A spring-loaded stick helps the shin of an artificial leg to swing forward. This part carries the spring's lower end and lets the stick slide and tilt.
- It pivots in a steel arm 8 mm thick, in a PTFE-lined bush of 8 mm bore and 8 mm length, with 0.2 mm of end play.
- A 15 mm washer and an M4 button screw, 8 mm long, hold it from the far side.
- The stick's centre line crosses the pivot axis at right angles, 12 mm from the arm's mid-plane.
- A plastic tube round the stick, 9.5 mm across, slides through by 21 mm.
- The spring is 14.5 mm outside and 10.5 mm inside, and pushes with up to 161 N. Its seat lies 5 mm above the pivot axis.
- It tilts by about 10° between the straight and the folded knee, and is never greased.
- 120 a year.

The tube slides through it dry at each step, so I make the part of phosphor bronze. It is turned from bar; the spring's seat and the cross bore are then milled in one set-up, which keeps them square to each other.

The body is 18 mm across and 16 mm long. Cut flat at 5 mm from the axis, it offers a face about 15 by 16 mm, just enough for the 14.5 mm spring. The cross bore is 9.8 mm, 0.3 mm more than the tube, and leaves 3 mm of metal toward each end of the body.

The journal is 7.96 mm across and 8.2 mm long. The washer therefore closes on its end and not on the arm, and the end play stays. The spring acts 7.9 mm from the shoulder: 161 N gives 1.3 N m there, less than 30 MPa. The journal's end is tapped M4, 8 mm deep.

CAD program (build123d, mm):

```python
"""Stick swivel. Guides the stick, along x, and seats its spring; its shoulder stands on z = 0, its journal turns in the check arm."""

from build123d import *

RUNNING = 0.04
BUSH_CHAMFER = 0.3
ARM_T = 8
ARM_THREAD = 4
STICK_Y = 12
SWIVEL_D = 18
SWIVEL_LENGTH = 16
SWIVEL_FLAT = 5
SWIVEL_BORE = 9.8
JOURNAL_D = 8
JOURNAL_PLAY = 0.2
SWIVEL_THREAD_DEPTH = 8
SWIVEL_SEAT = Plane((SWIVEL_FLAT, 0, STICK_Y - (ARM_T + JOURNAL_PLAY) / 2), z_dir=(1, 0, 0))
UP = (Align.CENTER, Align.CENTER, Align.MIN)
DOWN = (Align.CENTER, Align.CENTER, Align.MAX)

with BuildPart() as swivel:
    Cylinder(SWIVEL_D / 2, SWIVEL_LENGTH, align=UP)
    Cylinder((JOURNAL_D - RUNNING) / 2, ARM_T + JOURNAL_PLAY, align=DOWN)
    ends = swivel.edges().filter_by(GeomType.CIRCLE).sort_by(Axis.Z)
    chamfer([ends[0], ends[-1]], BUSH_CHAMFER)
    with Locations(Plane.YX.offset(ARM_T + JOURNAL_PLAY)):  # M4
        Hole(ARM_THREAD / 2, SWIVEL_THREAD_DEPTH)
    with Locations(SWIVEL_SEAT):
        Box(2 * SWIVEL_D, 2 * SWIVEL_D, SWIVEL_D, align=UP, mode=Mode.SUBTRACT)
        Hole(SWIVEL_BORE / 2)

result = swivel.part
```
